- Holds two glass elements of a survey lens 2 mm apart at their rims.
- All sizes are about the lens axis. The first element is 126 mm across, and its rim is ground flat outside 112 mm. The second is 148 mm across, flat outside 118 mm.
- Light uses everything inside those flats.
- The surrounding bore is 150 mm. Silicone is poured round the glass afterwards.
- The lens looks down, so about 3 kg of glass rests on this part; handling doubles that to 60 N.
- It sits beside the light path and must not glint.
- Two are needed a year.

The gap equals a stock gauge, so this is a flat ring laser-cut from 2 mm 5052-H32 sheet. Turning a ring this thin would only add clamping trouble. Any error in the sheet's thickness goes straight into the air gap, so the sheet is measured first.

The bore is 118 mm, the edge of the second element's clear area. That leaves a 4 mm wide band on the first element, from 118 to 126 mm. The load there is 60 N / 1,533 mm² = 0.04 MPa, which is harmless to glass.

The outside is 148 mm, level with the second element, so the 1 mm gap for silicone runs on past the ring. Black anodising keeps the inner edge from glinting.

CAD program (build123d, mm):

```python
"""Front spacer A. A flat ring; a long one is bored to follow the beam."""

from build123d import *

def outline(points, radius=0, cove=0):
    """Radius rounds all corners; cove only the hollow ones, where a cutter leaves its own."""
    points = [Vector(p) for p in points]
    turns = [(b - a).cross(c - b).Z for a, b, c in zip(points[-1:] + points, points, points[1:] + points[:1])]
    hollow = [p for p, turn in zip(points, turns) if turn * sum(a.cross(b).Z for a, b in zip(points[-1:] + points, points)) < 0]
    with BuildSketch() as sketch:
        with BuildLine():
            Polyline(*points, close=True)
        make_face()
        if radius or cove:
            fillet([v for v in sketch.vertices() if radius or Vector(v) in hollow], radius or cove)
    face = sketch.sketch.face()
    return face if face.normal_at().Z > 0 else -face


def turned(*profile):
    """Revolves (diameter, z) corners about z; a third number chamfers that corner."""
    corners = [Vector(p[0] / 2, p[1]) for p in profile]
    points = []
    for k, corner in enumerate(corners):
        size = profile[k][2] if len(profile[k]) > 2 else 0
        near = (corners[k - 1], corners[(k + 1) % len(corners)])
        points += [corner + (other - corner).normalized() * size for other in near] if size else [corner]
    revolve(Plane.XZ * outline(points), Axis.Z)


SKIN = 2
PLANE = (0, 0)
ELEMENTS = {  # diameter, thickness on the axis, inner and outer face as (radius, clear diameter), glass; a positive radius has its centre further out
    "Terrain crown": (80, 47, (4454, 80), (-110.5, 80), "N-LASF44"),  # the terrain lens, from its waist to the ground: 304.8 mm, f/6
    "Terrain flint": (126, 33.5, (-110.5, 80), (468, 112), "F2"),
    "Terrain meniscus": (148, 10.5, (-357, 118), (-189.6, 124), "N-LASF44"),
    "Terrain front element": (160, 5, (-79.2, 140), (-89.2, 150), "N-FK5"),
    "Terrain rear crown": (108, 60, (526, 108), (-106.7, 108), "N-LASF44"),  # and from its waist to the film
    "Terrain rear flint": (144, 12.5, (-106.7, 108), (465, 134), "F2"),
    "Terrain rear meniscus": (152, 12, (-400, 136), (-202.7, 142), "N-LASF44"),
    "Terrain rear element": (184, 5, (-84, 144), (-178.5, 174), "N-FK5"),
    "Orange filter": (60, 2.5, PLANE, PLANE, "Wratten 21 filter glass"),
    "Graded filter": (280, 6, PLANE, PLANE, "anti-vignetting filter glass"),
    "Star rear element": (114, 15, (261.1, 104), (-278.5, 104), "N-LAF2"),  # a star lens, from its film outward: 254 mm, f/2
    "Star middle element": (114, 6, (-5889, 72), (399, 70), "N-SF14"),
    "Star flint": (114, 21, (-64.9, 86), (1339, 108), "N-LASF45"),
    "Star crown": (114, 24, (1339, 108), (-92.7, 110), "N-SK11"),
    "Star front element": (134, 20, (-1258, 126), (-144.1, 129), "N-LASF43"),
}
CROWNS = {"Terrain flint": ("Terrain crown", -1), "Terrain rear flint": ("Terrain rear crown", -1), "Star flint": ("Star crown", 1)}  # each is cemented to its flint, inside or outside
STACKS = {  # the seat in its cell or barrel, then each element with the length of the spacer that follows it
    "Front": (44.5, (("Terrain flint", 2), ("Terrain meniscus", 2), ("Terrain front element", 0))),
    "Rear": (52, (("Terrain rear flint", 2), ("Terrain rear meniscus", 2), ("Terrain rear element", 0))),
    "Star": (117.5, (("Star rear element", 47.5), ("Star middle element", 27.5), ("Star flint", 17.5), ("Star front element", 0))),
}
stack = "Front"
k = 0

(near, length), (far, _) = STACKS[stack][1][k : k + 2]
crown, way = CROWNS.get(near, (None, 0))
d, _, (_, bore), _, _ = ELEMENTS[far]
with BuildPart() as sleeve:
    turned((ELEMENTS[crown if way > 0 else near][3][1] if length > SKIN else bore, 0), (d, 0), (d, length), (bore, length))

result = sleeve.part
```
